Two cord spools drive a ski trainer's flywheel through this shaft. All distances run from the centre of the front bearing. The bearings are 12 × 28 × 8 mm, the second one 180 mm behind. Between them, four one-way roller clutches of 12 mm bore run directly on the shaft. The spools, centred 47 and 133 mm behind, each pull it upward with up to 800 N and turn it with 15.6 N m. In front, a flywheel hub with an 11.96 mm bore and a 4 mm DIN 6885 keyway occupies 4 to 36 mm; its face against the front bearing stops the shaft moving back. The shaft enters from the front and must also be kept from coming forward. 15,000 a year.

Clutch rollers wedge directly on the surface, so the shaft is hardened steel, turned and milled, with one 12 mm diameter over its working length. It has no shoulders, so the spools can be threaded on as it is fed through.

At 800 N a spool the bending stress is 800 × 47 / (π × 12³ / 32) = 222 MPa, which is safe. The slope at the bearings is about 0.012 rad, some four times the 0.003 rad that deep-groove ball bearings accept at most. That is the price of 12 mm clutches, and it would wear the 12 × 28 × 8 mm bearings out early. The shaft is therefore drawn for self-aligning ball bearings of 12 × 32 × 10 mm (1201), which accept about 0.04 rad, on the same centres. The cups' designer is asked for 32 mm seats in cups of 36 mm outside, the column's designer for holes to match, and the designer of the soft cap that grips on the rear cup for a bore 2 mm wider. Wider cups would rub on the loops of cord and elastic outside the spools' flanges, which pass 19 mm from the shaft's axis. The new bearings are 2 mm wider, so the hub's designer is asked to move its face to 5 mm in front, and the shaft's rear end is 185.5 mm behind. They leave 170 mm between them, while the spools with 4 mm spacers and the middle washer take 171 mm, so the spacers' designer is asked for 3 mm instead of 4 mm beside each bearing, which leaves 1 mm of play.

The front 4 mm tapers by 0.4 mm in radius, so the key enters the hub before the press fit grips. The key seat is 4 × 18 mm and 2.5 mm deep. An M6 thread in the rear end holds a washer behind the rear bearing. The shaft ends 0.5 mm beyond that bearing, so tightening the screw cannot squeeze the two bearings together.

CAD program (CadQuery, mm):

```python
"""Axle."""

import cadquery as cq

AXLE_D, AXLE_FRONT, AXLE_REAR, AXLE_LEAD, TAP_DEPTH = 12, 36, -185.5, 4, 15  # rear end 0.5 mm beyond a bearing 10 mm wide
KEY_W = 4
KEY_L = 18
KEY_AT = 25
KEY_SEAT = 2.5


def turned(*points):
    """A profile of (r, z) corners, revolved about z."""
    return cq.Workplane("XZ").polyline(points).close().revolve(360, (0, 0, 0), (0, 1, 0))


def key_seat(height):
    """The outline of the hub's key, from the floor of its seat in the axle."""
    return (
        cq.Workplane("YZ")
        .workplane(offset=AXLE_D / 2 - KEY_SEAT)
        .center(0, KEY_AT)
        .slot2D(KEY_L, KEY_W, 90)
        .extrude(height)
    )


r, tapped = AXLE_D / 2, AXLE_REAR + TAP_DEPTH
result = turned(
    (0, AXLE_FRONT), (r - 0.4, AXLE_FRONT), (r, AXLE_FRONT - AXLE_LEAD), (r, AXLE_REAR + 1), (r - 1, AXLE_REAR), (3, AXLE_REAR),
    (3, tapped), (2.5, tapped), (2.5, tapped + 4), (0, tapped + 5.5),
).cut(key_seat(r))
```
